At the cord's end of a 32 A industrial plug, a rubber seal keeps out splashes (IP44), and a nut has to press it against the plug's body. With the flat rear rim of the body as datum, 52 mm across inside and 58 mm outside, an M42 × 2 external thread runs 13 mm back from it and a spout, 24.4 mm across, ends 27 mm back; on the spout's end lies the seal's flange, 27 mm across and 3.2 mm thick, which must be squeezed by about a fifth. The 13.5 mm cord passes through the middle and is clamped inside the plug, so its pull doesn't reach the nut, which is tightened and undone by hand or with a spanner when the cord is changed, and which must survive a 1.5 m drop onto concrete and −30 to +50 °C; the yearly need is 20,000.

The squeeze on the seal should not depend on the fitter's hand, so the nut needs a stop. Its 56 mm flange, 3 mm thick, comes to rest on the body's rim, which is open to 52 mm. The nut's floor then lies 29.5 mm behind the rim, 2.5 mm from the spout, and presses the 3.2 mm rubber by 0.7/3.2 = 22%.

I mould it in flame-retardant nylon, which is tough enough for a drop, on a core that unscrews from the M42 × 2 thread. At this volume that saves cutting a thread in every piece. The core's end, which forms the room behind the thread, has to come out past the thread's crests, and they leave it only 39.8 mm. A room as wide as the thread, 42 mm, would lock the core in by 2.2 mm, so the room is 39.5 mm across behind the thread and 39 mm at the floor. The step lies 14 mm behind the rim, 1 mm clear of the end of the body's thread, so the flange still comes to rest first. The seal's 27 mm flange has 6 mm of room all round, and the wall there is 3.3 mm.

The barrel is about 46 mm across, which leaves 2 mm of wall outside the thread, and the floor is 2.5 mm. A 5 mm radius outside the closed end and 3 mm inside keep the corner as thick as the 3.3 mm wall beside it. The cord has 0.5 mm of room all round in a 14.5 mm hole.

A smooth barrel would slip in a wet hand. Behind the flange I put a hexagon, 47 mm across flats and 5.5 mm long, with its corners trimmed to 51 mm; six short ribs follow it.

The model, in CadQuery:

```python
"""Plug nut. The body's rear rim is at z = -93, and back is toward -z."""

from math import cos, radians, sin, tan
import cadquery as cq

DRAFT = 1
CABLE_D = 13.5
NUT_M = 42
NUT_Z, NUT_END, NUT_R, NUT_WALL = -93, -125, 23, 2.5
NECK_Z = -106
ROOM_D = 39.5  # behind the thread: the core's end unscrews past crests 39.8 across


def down(z):
    return cq.Workplane(cq.Plane(origin=(0, 0, z), xDir=(-1, 0, 0), normal=(0, 0, -1)))


def turned(*profile):
    """A profile of (radius, z) revolved about Z."""
    return cq.Workplane("XZ").polyline(profile).close().revolve(360, (0, 0), (0, 1))


floor = NUT_END + NUT_WALL
top_r = NUT_R + 0.3
end_r = top_r - (NUT_Z - NUT_END) * tan(radians(DRAFT))
corner_r = (NUT_R + 0.5) / cos(radians(30))
corners = [(corner_r * cos(radians(a)), corner_r * sin(radians(a))) for a in range(20, 380, 60)]

body = turned((0, NUT_Z), (top_r, NUT_Z), (end_r, NUT_END), (0, NUT_END)).faces("<Z").edges().fillet(5)
flange = turned((0, NUT_Z), (28, NUT_Z), (27.7, NUT_Z - 3), (0, NUT_Z - 3))
hexagon = (
    down(NUT_Z - 3)
    .polyline(corners)
    .close()
    .extrude(5.5, taper=DRAFT)
    .intersect(down(NUT_Z - 3).circle(NUT_R + 2.5).extrude(5.5, taper=DRAFT))
)
ribs = down(NUT_Z - 8.5).polarArray(NUT_R, 20, 360, 6).rect(2.6, 3).extrude(6, taper=2)

room = (
    turned((0, NUT_Z), (NUT_M / 2, NUT_Z), (NUT_M / 2, NECK_Z - 1), (ROOM_D / 2, NECK_Z - 1), (ROOM_D / 2 - 0.25, floor), (0, floor))
    .faces("<Z")
    .edges()
    .fillet(3)
)
cable = down(floor).circle((CABLE_D + 1) / 2).extrude(NUT_WALL)

result = body.union(flange).union(hexagon).union(ribs).cut(room).cut(cable)
```
